This part clamps the inner ring of a robot joint's main bearing onto the output hub, whatever the ring's exact width.

- Datum: the free end face of the inner ring. The ring's bore is 60 mm.
- Hub: aluminium, threaded M60 × 1 from the datum to its end, 4.2 mm past the datum. Under the ring it is plain, 60 mm across.
- A gear cup, 63.5 mm across, is fitted later on the same hub. Its floor begins 5.2 mm past the datum.
- Around it stands the housing, which does not turn with the hub. Its bore is 67 mm.
- It is tightened from the gear's side, down that 67 mm bore, before the cup goes in.
- Load: a tilting moment of up to 200 N·m across a bearing pitch circle of about 75 mm, reversing.
- Grease all round; no access afterwards without stripping the joint.
- Quantity: 1,500 a year.

With a 67 mm bore round it, a spanner cannot reach the nut's edge. It has to be driven from its face, so two crossed slots, 4 mm wide and 1.4 mm deep, give a face spanner four notches.

The outside is 66 mm, which runs 0.5 mm clear of the housing and leaves a face 2.8 mm wide, outside the relief in the bore, to press on the bearing. The height is 4.2 mm, flush with the hub's end and 1 mm short of the gear cup.

The hub's thread starts at the datum, so a nut threaded right through would stop against the plain hub, and leave a ring that is narrower than nominal loose by all that it is short. For the first 1.2 mm from the pressing face the bore is therefore relieved to 60.4 mm, and slides over the plain hub. That is enough for one incomplete turn where the hub's thread runs out, and for a ring 0.2 mm short; the usual tolerance is about 0.15 mm.

The tilt reverses, so the nut must be tightened until no side of the ring can come loose. On the pressing face's mean diameter of 63 mm that asks for 4 × 200/0.063 = 12.7 kN in all, or about 130 N·m at a friction of 0.15. The relief leaves 3 mm of thread, of which the chamfer on the hub's end takes 0.5 mm. Counting only half of the cylinder that remains, π × 60 × 2.5/2 = 236 mm², that is 54 MPa, and at most twice as much on the side where the tilt adds to it. Even a common aluminium such as 6061-T6 shears only at about 200 MPa, so this thread is enough. I turn it from C45 steel, so that the thin ring and its notches stand the tightening: each notch takes about 1 kN on a flank of 3 × 1.4 mm, which is 250 MPa against a yield point of some 340. Threadlocker secures it, as there is no room for a lock washer.

CAD program (build123d, mm):

```python
"""Large bearing nut. Clamps the main bearing's inner ring, whatever its width; secured with threadlocker.

The ring's free end face lies at z = -47, and the gear's side is up.
"""

from build123d import *

NUT_SLOT = 4  # for a face spanner
NUT_RELIEF = (0.4, 1.2)  # lets the nut slide over the plain hub: its diameter over the thread's, and its depth
DOWN = (Align.CENTER, Align.CENTER, Align.MAX)


def outline(*corners, plane=Plane.XZ):
    """A face through corners (u, v); a third number chamfers that corner."""
    points = []
    for before, corner, after in zip(corners[-1:] + corners[:-1], corners, corners[1:] + corners[:1]):
        at = Vector(*corner[:2])
        points += [at + (Vector(*to[:2]) - at).normalized() * corner[2] for to in (before, after)] if len(corner) > 2 else [at]
    return plane * Face(Wire.make_polygon(points))


def annulus(bore, d, z0, z1, edge=0):
    """The half section of a plain ring."""
    corners = [(bore / 2, z0), (d / 2, z0), (d / 2, z1), (bore / 2, z1)]
    return outline(*[(*c, edge) if edge and c[0] else c for c in corners])


def axial(pcd, z, count, start=0, down=False):
    """Places on a bolt circle, with z out of the face."""
    return [Rot(0, 0, start + 360 * k / count) * Pos(pcd / 2, 0, z) * Rot(180 * down, 0, 0) for k in range(count)]


bore = 60  # thread M60 x 1
d = 66
height = 4.2
z = -47  # the ring's free end face

with BuildPart() as nut:
    revolve(annulus(bore, d, z, z + height), Axis.Z)
    revolve(annulus(0, bore + NUT_RELIEF[0], z, z + NUT_RELIEF[1]), Axis.Z, mode=Mode.SUBTRACT)
    with Locations(*axial(0, z + height, 4)[:2]):
        Box(2 * d, NUT_SLOT, height / 3, align=DOWN, mode=Mode.SUBTRACT)

result = nut.part
```
